- 30,000 a year, one per valve. It encloses the screw terminals of a 24 V AC plug and carries the cable gland.
- Datum: centre of the open rim, z up; the cable leaves toward -x.
- Contact holder: base 30.8 x 21.8 x 3 mm, flush with the rim. Mid-way along each long side is a barb 6 mm wide and 0.5 mm proud, from z = 1.4 to 3. Terminal screws reach z = 19; a central post ends at z = 27.
- An M3 x 35 screw on a 7 x 0.5 mm washer pulls the shell toward the coil with about 330 N. Its thread in the coil runs from z = -1.5 to -6.5.
- Gasket: a cup 34 x 25 mm inside, corners R0.8, with pads 7.1 x 2.1 mm at z = 2.1 on the long sides.
- Gland: grommet 18 x 6 mm, washer 1.6 mm thick, M20x1.5 nut with 8.3 mm of thread.
- Room: 16 mm either side, 48 mm above the rim.
- Washing water, IP65, -10 to 50 °C.

Terminal room, screw well and gland thread meet in one insulating piece, so I mould it in PA6-GF30. Slides form the inside, the well and the windowed sides; the thread's core unscrews.

The rim is 1.5 mm thick round the holder, with 0.1 mm of clearance. Each long wall springs out 0.4 mm over a barb, which then catches in a window of 6.4 x 1.8 mm. The gasket's pads cover both windows.

The well's floor is 2 mm thick and rests on the holder's post, so pull beyond what the gasket takes goes down the post instead of bending the roof. The screw engages 4 mm in the coil.

The cable entry's axis is at z = 24.6, so its opening starts level with the tops of the terminal screws. The wires have 14 mm above them to bend. The gland's bore is 14.5 mm deep, which leaves the nut 6 + 1.6 + 8.3 - 14.5 = 1.4 mm to tighten. 

Five ribs on each side, 0.4 mm proud, give grip for pulling the plug off.

CAD program (CadQuery, mm):

```python
"""Plug shell."""

import math
import cadquery as cq

DRAFT = 1
BORE_DRAFT = 0.5
WALL = 2
EDGE = 0.5
PLUG_L, PLUG_W, PLUG_H, PLUG_EDGE = 34, 25, 35, 0.8
RIBS, RIB_Z, RIB_PITCH, RIB_W, RIB_H = 5, 12, 4.3, 1.4, 0.4
SCREW_WELL_D, SCREW_WELL_L, CENTRE_HOLE = 8.6, 6, 3.4
BOSS_D, BOSS_L, BOSS_Z, BOSS_BLEND = 24.6, 14.5, 24.6, 1.5
CABLE_HOLE = 11.5
GLAND_THREAD = 20
GLAND_THREAD_L = 9
GROMMET_SEAT = 18.3
HOLDER_L = 30.8
HOLDER_W = 21.8
HOLDER_T = 3
BARB_W = 6
BARB_Z = 1.2
ON_FLOOR = (True, True, False)


def lean(length, angle=DRAFT):
    return length * math.tan(math.radians(angle))


def pin(at, way, d, length, draft=0):
    """The room that a core pin or a flat drill leaves."""
    return cq.Workplane(cq.Plane(at, normal=way)).circle(d / 2).extrude(length, taper=draft)


def plug_room():
    """The inside of the shell, with the rebate for the contact holder."""
    rebate = cq.Workplane("XY").box(HOLDER_L + 0.2, HOLDER_W + 0.2, HOLDER_T, centered=ON_FLOOR)
    return (
        cq.Workplane("XY")
        .rect(PLUG_L - 2 * WALL - 2, PLUG_W - 2 * WALL - 2)
        .offset2D(1)
        .extrude(PLUG_H - WALL, taper=BORE_DRAFT)
        .union(rebate)
    )


def barb_windows():
    return (
        cq.Workplane("XY", origin=(0, 0, BARB_Z))
        .box(BARB_W + 0.4, PLUG_W, HOLDER_T - BARB_Z, centered=ON_FLOOR)
    )


def entry_blend():
    """The round between the cable entry and the shell's end wall."""
    rise = BOSS_D / 2 + BOSS_BLEND - 0.1
    size = BOSS_BLEND + 1
    r = BOSS_BLEND + 0.02
    within = (
        cq.Workplane("XY")
        .box(PLUG_L, PLUG_W - 0.2, PLUG_H - 0.1, centered=ON_FLOOR)
        .edges("|X")
        .fillet(PLUG_EDGE)
        .translate((-PLUG_L / 2, 0, 0))
    )
    return (
        cq.Workplane("XZ", origin=(-PLUG_L / 2 - BOSS_BLEND, 0, BOSS_Z + rise))
        .moveTo(0, -size)
        .lineTo(size, -size)
        .lineTo(size, 0)
        .lineTo(r, 0)
        .threePointArc((r * math.sqrt(0.5), -r * math.sqrt(0.5)), (0, -r))
        .close()
        .revolve(360, (0, -rise), (1, -rise))
        .intersect(within)
    )


mouth, inward = (-PLUG_L / 2 - BOSS_L, 0, BOSS_Z), (1, 0, 0)

shell = (
    cq.Workplane("XY")
    .box(PLUG_L, PLUG_W, PLUG_H, centered=ON_FLOOR)
    .edges("|Z or >Z")
    .fillet(PLUG_EDGE)
)

# the cable entry stands a little over the top and runs out into it
entry = (
    cq.Workplane("XZ", origin=mouth)
    .polyline([
        (0, 0),
        (BOSS_L + 4.5, 0),
        (BOSS_L + 4.5, BOSS_D / 2 - 2.5),
        (BOSS_L + 2, BOSS_D / 2),
        (0, BOSS_D / 2 - lean(BOSS_L + 2, BORE_DRAFT)),
    ])
    .close()
    .revolve(360, (0, 0), (1, 0))
    .faces("<X")
    .edges()
    .fillet(PLUG_EDGE)
    .edges("%CIRCLE")
    .edges(cq.selectors.RadiusNthSelector(-1))
    .fillet(2.5)
)

ribs = (
    cq.Workplane("YZ")
    .pushPoints([(side * PLUG_W / 2, RIB_Z + k * RIB_PITCH) for side in (-1, 1) for k in range(RIBS)])
    .ellipse(RIB_H, RIB_W / 2)
    .extrude(PLUG_L / 2 - 0.9, both=True)
)

shell = (
    shell.union(entry)
    .union(entry_blend())
    .union(ribs)
    .cut(plug_room())
    .cut(barb_windows())
    .union(pin((0, 0, PLUG_H - WALL), (0, 0, -1), SCREW_WELL_D + 3, SCREW_WELL_L, DRAFT))
    .cut(pin((0, 0, PLUG_H), (0, 0, -1), SCREW_WELL_D, SCREW_WELL_L, DRAFT))
    .edges("%CIRCLE")
    .edges(cq.selectors.NearestToPointSelector((0, 0, PLUG_H)))
    .fillet(EDGE)
    .cut(pin((0, 0, PLUG_H), (0, 0, -1), CENTRE_HOLE, PLUG_H))
    .cut(pin(mouth, inward, GLAND_THREAD, GLAND_THREAD_L))
    .cut(pin(mouth, inward, GROMMET_SEAT, BOSS_L, BORE_DRAFT))
    .cut(pin(mouth, inward, CABLE_HOLE, BOSS_L + 2 * WALL, BORE_DRAFT))
)

result = shell
```
